To let a fan drawer slide out of a 1 U rack space, a fixed surround must hold its two slides, 60 a year. From the centre of the uprights' front plane, M6 rack screws sit at ±232.55 mm across and ±15.9 mm up, the uprights leave 451 mm between them, and the unit is 44.45 mm high; drawer and slides together are 410 mm wide, and the slides reach from 5 to 305 mm back, with M4 screws 25 and 205 mm back at mid height. Air must pass freely from below to above, a cable with some slack enters from the rear 165 mm to the right, and the open drawer hangs 20 N about 110 mm in front of the rack.

Air has to pass straight through, so the surround needs no top or bottom. One strip of 2.5 mm aluminium, 43.65 mm wide, makes ears, sides and back with four bends.

Inside it is 410 mm wide, as the slides ask. Outside it is 415 mm, and so clears the uprights by 18 mm a side.

The depth is 315 mm. The slides end 305 mm back, and 7.5 mm remain to the back wall. That wall keeps the two sides parallel; without it the slides could bind.

The open drawer's 20 N × 110 mm goes into two pairs of rack screws 31.75 mm apart, or 35 N on each. The ears have the standard slots, 10.3 x 6.8 mm.

The cable hole is 28 mm, so a bush fits and the slack can run through as the drawer moves. Slide holes are 4.5 mm.

CAD program (OpenSCAD, mm):

```openscad
// Fan housing: x to the right, y up, z out of the rack, from the centre of the uprights' front plane.

$fn = 96;

U = 44.45;
PANEL_W = 482.6;
PANEL_GAP = 0.8;
HOLE_X = 465.1 / 2;
HOLE_STEP = 15.875;
RACK_SLOT = [10.3, 6.8];
CLEAR_4 = 4.5;  // clearance hole of an M4 screw
FACE_T = 2.5;
FAN_HOUSING_X = 205;
FAN_HOUSING_L = 315;
SLIDE_SCREWS = 90;
DRAWER_L = 230;
FAN_GROMMET_X = 165;
GROMMET_D = 14;
eps = 0.01;

function unit(v) = v / norm(v);
function left(v) = [-v.y, v.x];

// Arc at corner p between the directions a and b, on the face that lies d to the left of the line
function bend(p, a, b, t, d) =
    let (
        s = sign(cross(a, b)),
        r = s > 0 ? 2 * t : t,
        c = p + (left(a) + left(b)) * (s * r / (1 + a * b)),
        from = -s * left(a),
        start = atan2(from.y, from.x),
        turn = s * acos(a * b),
        n = ceil($fn / 4)
    )
    [for (k = [0 : n]) c + (r - s * d) * [cos(start + turn * k / n), sin(start + turn * k / n)]];

// One face of the sheet, d to the left of the line
function face(points, t, d) =
    let (
        last = len(points) - 1,
        ways = [for (i = [0 : last - 1]) unit(points[i + 1] - points[i])]
    )
    [
        points[0] + left(ways[0]) * d,
        for (i = [1 : last - 1]) each bend(points[i], ways[i - 1], ways[i], t, d),
        points[last] + left(ways[last - 1]) * d
    ];

// Section of a sheet that lies to the left of the line through the points; each bend has an inside radius of t.
module fold(points, t) {
    other = face(points, t, t);
    polygon(concat(face(points, t, 0), [for (i = [len(other) - 1 : -1 : 0]) other[i]]));
}

// Round holes, so deep to both sides of the plane.
module pierce(points, d, depth = 1000) {
    for (p = points)
        translate(p)
            cylinder(d = d, h = 2 * depth, center = true);
}

module slot_overall(size) {
    hull()
        for (s = [-1, 1])
            translate([s * (size.x - size.y) / 2, 0])
                circle(d = size.y);
}

rack_screws = [for (x = [-HOLE_X, HOLE_X], y = [-HOLE_STEP, HOLE_STEP]) [x, y]];
SLIDE_HOLES = [for (s = [-1, 1]) [0, -DRAWER_L / 2 + s * SLIDE_SCREWS]];

x = FAN_HOUSING_X + FACE_T;
ear = PANEL_W / 2;

module housing() {
    difference() {
        rotate([90, 0, 0])
            linear_extrude(height = U - PANEL_GAP, center = true)
                fold([[-ear, 0], [-x, 0], [-x, -FAN_HOUSING_L], [x, -FAN_HOUSING_L], [x, 0], [ear, 0]], FACE_T);
        translate([0, 0, -eps])
            linear_extrude(height = FACE_T + 2 * eps)
                for (p = rack_screws)
                    translate(p)
                        slot_overall(RACK_SLOT);
        rotate([90, 0, 90])
            pierce(SLIDE_HOLES, CLEAR_4);
        pierce([[FAN_GROMMET_X, 0]], 2 * GROMMET_D);
    }
}

housing();
```
